An arm that carries a patient starts from an upright steel bar, 30 mm fore and aft by 40 mm across, and ends under a level steel plate 55 mm wide. This part joins the two for good. From the centre of the upright's top joint, the joint on the plate's underside, midway across the plate and 17 mm from its rear edge, lies 157 mm higher and 118 mm to the side, with no offset fore and aft. In a fall, 2,200 N acts downward on what the plate carries, 367 mm ahead of that line. It is needed 40 times a year.

The load sits ahead of the part and to one side, so it bends the part both ways and, because the part leans, twists it. The lean is atan(118 / 157) = 37°.

Solid 30 x 40 mm S355 bar matches the upright, so the joint has no step and, with the ends bevelled, can be welded through its full section. In a fall the bar sees about 107 MPa of fore-and-aft bending, 33 MPa sideways at the lower end and 60 MPa of torsion. Together that is about 175 MPa, half the yield.

The bar is sawn to 197 mm on its centreline. The lower end is mitred at 18.5°, half the lean, so that both bars present the same face. The upper end is cut at 37° and sits flat under the plate. There it is 50 mm wide, which leaves 2.5 mm each side for the weld.

Each end has a 45° bevel 14 mm deep from the front and another from the rear, which leave a 2 mm land in the middle. Without them an arc melts only some 3 mm into the 30 mm bar, and the stresses above count on the full section. The bar stands on its narrow lands, so a jig holds it while it is tacked. The root is gouged out before the second side is welded. At the rear, the lower weld is dressed flush: the upright is screwed against a flat carriage there, which reaches 10 mm above the joint's centre. At the top, two M8 screws enter the plate from above, 9 mm to either side of the joint's centre. Their holes are drilled and tapped after welding, or the weld would run into them.

The part in CadQuery (millimetres):

```python
"""Arm slope. It leans toward +y when its lower mitre sits on the post."""

from math import cos, radians, sin, tan
import cadquery as cq

arm_deep, arm_wide = 30, 40  # solid bar, to be welded through at both ends: about 175 MPa in a fall of 2,200 N, 367 mm ahead
arm_knee = 1455
arm_lean = 37
head_t = 20
bar_under = 1632
slope_long = (bar_under - head_t - arm_knee) / cos(radians(arm_lean))
weld_bevel = 14  # deep, at 45 degrees from front and rear; a land of 2 stays between them

low_rise = arm_wide / 2 * tan(radians(arm_lean / 2))
high_rise = arm_wide / 2 * tan(radians(arm_lean))

result = (
    cq.Workplane("YZ")
    .polyline([
        (-arm_wide / 2, -low_rise),
        (arm_wide / 2, low_rise),
        (arm_wide / 2, slope_long + high_rise),
        (-arm_wide / 2, slope_long - high_rise),
    ])
    .close()
    .extrude(arm_deep / 2, both=True)
)

# the weld bevels of both ends
for z, lean, inward in ((0, arm_lean / 2, 1), (slope_long, arm_lean, -1)):
    # looking along the mitre, with local y square to it
    along = cq.Plane(
        origin=(0, 0, z),
        xDir=(1, 0, 0),
        normal=(0, -cos(radians(lean)), -sin(radians(lean))),
    )
    for a in (-1, 1):
        edge = a * (arm_deep / 2 - weld_bevel)
        bevel = (
            cq.Workplane(along)
            .polyline([
                (edge - a * arm_deep, -inward * arm_deep),
                (edge + a * arm_deep, -inward * arm_deep),
                (edge + a * arm_deep, inward * arm_deep),
            ])
            .close()
            .extrude(2 * arm_wide, both=True)
        )
        result = result.cut(bevel)
```
